We need a folding handle for the clamp screw under a desk, 20,000 a year. Take the hinge pin's axis as datum.

The screw's foot is 12.7 mm across and ends 7 mm below the pin. A slot 4.2 mm wide runs right across it and ends 7.5 mm above the pin. The pin is a slotted spring pin, ISO 8752 4 x 12, about 4.4 mm across when free. It is pressed through 4 mm holes in both sides of the slot.

The handle has to swing from level on one side, through straight down, to level on the other. When level it passes under a steel plate whose lower edge can come down to 8 mm above the pin's axis.

A hand pushes with 100 N near the end, sideways along the pin, and must get at least 7 N m into the screw. The handle is also used hanging down, to spin the screw quickly between finger and thumb. Use is indoors and dry.

To get 7 N m from 100 N, the hand needs at least 70 mm. The handle reaches 78 mm from the pin, which gives 7.8 N m at its end.

The grip is 12.7 mm round bar. Level, it stands 6.35 mm above the pin's axis and so passes 1.65 mm under the steel plate.

The tongue's hole is 4 mm, like those in the foot, so the spring pin bears on it too and the handle turns with some friction. The tongue is 4 mm thick, with 0.2 mm of play in the slot. Its end is 5 mm beyond the pin and chamfered, so it sweeps 6.9 mm and clears the slot's floor at 7.5. The full round starts 10 mm from the pin, outside the sweep of the foot's lower corners.

The push bends the tongue across its thin side. Where it leaves the foot, 100 N x 72 mm on a section of about 11 x 4 mm gives some 245 MPa, which bright-drawn 11SMnPb30 carries. That steel also turns and drills quickly. The tongue's two sides are milled in one set-up, and the finished piece is zinc plated.

CAD program (OpenSCAD, mm):

```openscad
// Handle. Along z, with the pin's hole at the origin.

$fn = 96;

end_chamfer = 1.2;
pin_d = 4;
handle_d = 12.7;
handle_l = 78;
neck_d = 11.5;
neck_end = 18;
tongue_t = 4;
tongue_l = 10;
tongue_tail = 5;

neck = neck_d / 2;
grip = handle_d / 2;
eps = 0.01;

module body() {
    rotate_extrude()
        polygon([
            [0, -tongue_tail],
            [neck - end_chamfer, -tongue_tail],
            [neck, end_chamfer - tongue_tail],
            [neck, neck_end],
            [grip, neck_end + grip - neck],
            [grip, handle_l - end_chamfer],
            [grip - end_chamfer, handle_l],
            [0, handle_l]
        ]);
}

module cheeks() {
    for (side = [-1, 1])
        translate([0, side * (tongue_t + handle_d) / 2, -tongue_tail - eps])
            linear_extrude(tongue_l + tongue_tail + eps)
                square(handle_d, center = true);
}

module pin_hole() {
    rotate([90, 0, 0])
        cylinder(d = pin_d, h = 2 * handle_d, center = true);
}

difference() {
    body();
    cheeks();
    pin_hole();
}
```
